Front shaft of a servo motor. Positions are in mm behind the motor's mounting face; minus is in front.

- Customer's coupling or pulley: plain end 32 k6 from -60 to 0, with an M10 centre thread.
- Lip seal for a 40 mm shaft, from 1 to 8.
- Ball bearing, 40 mm bore, from 11 to 29, fixed both ways. A 0.5 mm shim and a 1.75 mm circlip hold its front; both bearing and circlip go on from the front.
- Aluminium balance ring, bore 51.0, from 62 to 70, pressed on from the rear.
- Rotor core, bore 50, from 70 rearward, bonded, with a key 14 x 9 x 160 centred at 158.
- Tail shaft: a spigot 30.04 across and 40 long enters at 285.
- Loads: 1,500 N radial at -30, 400 N inward, 81 Nm.
- Temperature up to 145 °C; coolant at the front.
- 3,000 a year.

Everything but the keyseat is round and coaxial, so the shaft is turned from C45. This steel also hardens where the seal runs. Shaft end, track, journal and socket are ground.

Stress is low. At the step behind the 32 mm end, bending is 1,500 × 30 / 3,217 = 14 MPa and torsion 81,000 / 6,434 = 13 MPa, before notch effects.

Diameters rise from the front, so the bearing slides freely to its seat. The seal track is 39.9 mm, which lets the 40 mm bearing pass without scoring it. The bearing stops against a 48 mm shoulder, and a groove 37.5 mm across takes the circlip.

A 54 mm collar stops the balance ring. Its seat is 51.1 mm, because 0.1 mm of interference outlasts the 0.07 mm that aluminium gains on steel by 145 °C. The core seat is 49.9 mm and leaves 0.05 mm a side for adhesive.

The 30 mm socket is 42 mm deep, so the spigot doesn't bottom. It ends 5 mm short of the keyseat.

The model, in build123d:

```python
"""Shaft."""

import math
from build123d import *

DRAFT = 1
SHRINK = 0.05  # a side, under the balance rings
KEY_GRIP = 0.04
K5 = 0.005  # a side, on bearing journals and the shaft end
GLUE = 0.05
PITCH = {3: 0.5, 4: 0.7, 5: 0.8, 8: 1.25, 10: 1.5}
TAP_DRILL = {3: 2.5, 4: 3.3, 5: 4.2, 8: 6.8, 10: 8.5}
SHIM_T = 0.5  # as drawn; each shim is chosen at assembly, from 0.1 to 1


def broken(points):
    """A half section of (r, z) points; a third number chamfers that corner."""
    out = []
    for before, here, after in zip(points[-1:] + points, points, points[1:] + points[:1]):
        if len(here) == 2:
            out.append(here)
            continue
        for other in (before, after):
            share = here[2] / math.dist(here[:2], other[:2])
            out.append(tuple(h + (o - h) * share for h, o in zip(here[:2], other[:2])))
    return out


def lean(depth, angle=DRAFT):
    return depth * math.tan(math.radians(angle))


SEAL = (40, 52, 7)  # DIN 3760
FRONT_BEARING, FRONT_BEARING_Z = (40, 80, 18), 11  # 6208, the fixed bearing
STACK_Z = 70
SHAFT_R, SHAFT_L, CENTRE_THREAD, CENTRE_SINK_D = 16, 60, 22, 14.5  # IEC 60072 end 32 k6, DIN 332 D M10
CORE_SEAT_R = 25
RING_T = 8
FRONT_RING_SEAT_R = 25.5
COLLAR_R = 27
TAIL_Z, TAIL_SPIGOT_R, TAIL_SPIGOT_L = 285, 15, 40  # the lathe takes no 500 mm shaft, so the tail is pressed in
CORE_KEY, CORE_KEY_Z = (14, 9, 160, 5.5), 158  # DIN 6885 A: width, height, length, depth in the shaft
FRONT_CLIP = (37.5, 1.75, 1.85)
FRONT_CLIP_Z, JOURNAL_END = FRONT_BEARING_Z - SHIM_T - FRONT_CLIP[1], FRONT_BEARING_Z + FRONT_BEARING[2]
JOURNAL_Z = FRONT_CLIP_Z + FRONT_CLIP[2]
TRACK_R, JOURNAL_R = SEAL[0] / 2 - 0.05, FRONT_BEARING[0] / 2 + K5
SHAFT_FRONT = broken([(0, -SHAFT_L), (SHAFT_R + K5, -SHAFT_L, 1), (SHAFT_R + K5, 0), (TRACK_R, 0, 1), (TRACK_R, FRONT_CLIP_Z + 0.3),
                      (JOURNAL_R, JOURNAL_Z - 0.3), (JOURNAL_R, JOURNAL_END), (24, JOURNAL_END, 0.5), (24, STACK_Z - RING_T - 8),
                      (COLLAR_R, STACK_Z - RING_T - 5)])
SHAFT_REAR = broken([(COLLAR_R, STACK_Z - RING_T - 5), (COLLAR_R, STACK_Z - RING_T, 0.3), (FRONT_RING_SEAT_R + SHRINK, STACK_Z - RING_T),
                     (FRONT_RING_SEAT_R + SHRINK, STACK_Z - 2), (CORE_SEAT_R - GLUE, STACK_Z - 0.5), (CORE_SEAT_R - GLUE, TAIL_Z, 0.8), (0, TAIL_Z)])
SHAFT_SOCKET = broken([(TAIL_SPIGOT_R + 2, TAIL_Z), (TAIL_SPIGOT_R, TAIL_Z, 1), (TAIL_SPIGOT_R, TAIL_Z - TAIL_SPIGOT_L - 2), (0, TAIL_Z - TAIL_SPIGOT_L - 2)])
DOWN = (Align.CENTER, Align.CENTER, Align.MAX)


def nearest(things, *point):
    return min(things, key=lambda thing: (thing.center() - Vector(*point)).length)


def outline(points, plane=Plane.XZ):
    """A closed outline on a plane; a third number rounds that corner."""
    with BuildSketch(plane) as sketch:
        Polygon(*dict.fromkeys(point[:2] for point in points), align=None)
        for x, y, radius in [point for point in points if len(point) == 3]:
            fillet(nearest(sketch.vertices(), x, y), radius)
    return sketch.sketch


def band(r0, r1, z0, z1, edge=0):
    """The section of a plain ring, its four edges broken."""
    corners = [(r0, z0), (r1, z0), (r1, z1), (r0, z1)]
    return outline(broken([(*corner, edge) for corner in corners]) if edge else corners)


def drilled(d, depth):
    """A blind hole from z = 0 down, with the drill's point."""
    with BuildPart() as hole:
        revolve(outline([(0, 0), (d / 2, 0), (d / 2, -depth), (0, -depth - lean(d / 2, 20))]), Axis.Z)
    return hole.part


def drill_depth(d, thread):
    return thread + 2 * PITCH[d]


def tapped(d, thread):
    """A blind metric thread from z = 0 down."""
    with BuildPart() as hole:
        add(drilled(TAP_DRILL[d], drill_depth(d, thread)))
        Cylinder(d / 2, thread, align=DOWN)
    return hole.part


def facing_front(points, z):
    """Places for holes that enter a face which looks toward the shaft end."""
    return [Location((x, y, z), (180, 0, 0)) for x, y in points]


def keyseat(key, shaft_r, z):
    """The place of a parallel key on top of a shaft, with its origin on the keyseat's floor."""
    return Plane((0, shaft_r - key[3], z), x_dir=(0, 0, 1), z_dir=(0, 1, 0))


with BuildPart() as shaft:
    revolve(outline(SHAFT_FRONT + SHAFT_REAR[1:-1] + SHAFT_SOCKET[1:]), Axis.Z)
    revolve(band(FRONT_CLIP[0] / 2, COLLAR_R, FRONT_CLIP_Z, JOURNAL_Z), Axis.Z, mode=Mode.SUBTRACT)
    with Locations(*facing_front([(0, 0)], -SHAFT_L)):
        add(tapped(10, CENTRE_THREAD), mode=Mode.SUBTRACT)
        Cone(0, CENTRE_SINK_D / 2, CENTRE_SINK_D / 2 / lean(1, 30), align=DOWN, mode=Mode.SUBTRACT)
    with BuildSketch(keyseat(CORE_KEY, CORE_SEAT_R, CORE_KEY_Z)):
        SlotOverall(CORE_KEY[2], CORE_KEY[0] - KEY_GRIP)
    extrude(amount=CORE_KEY[1], mode=Mode.SUBTRACT)

result = shaft.part
```
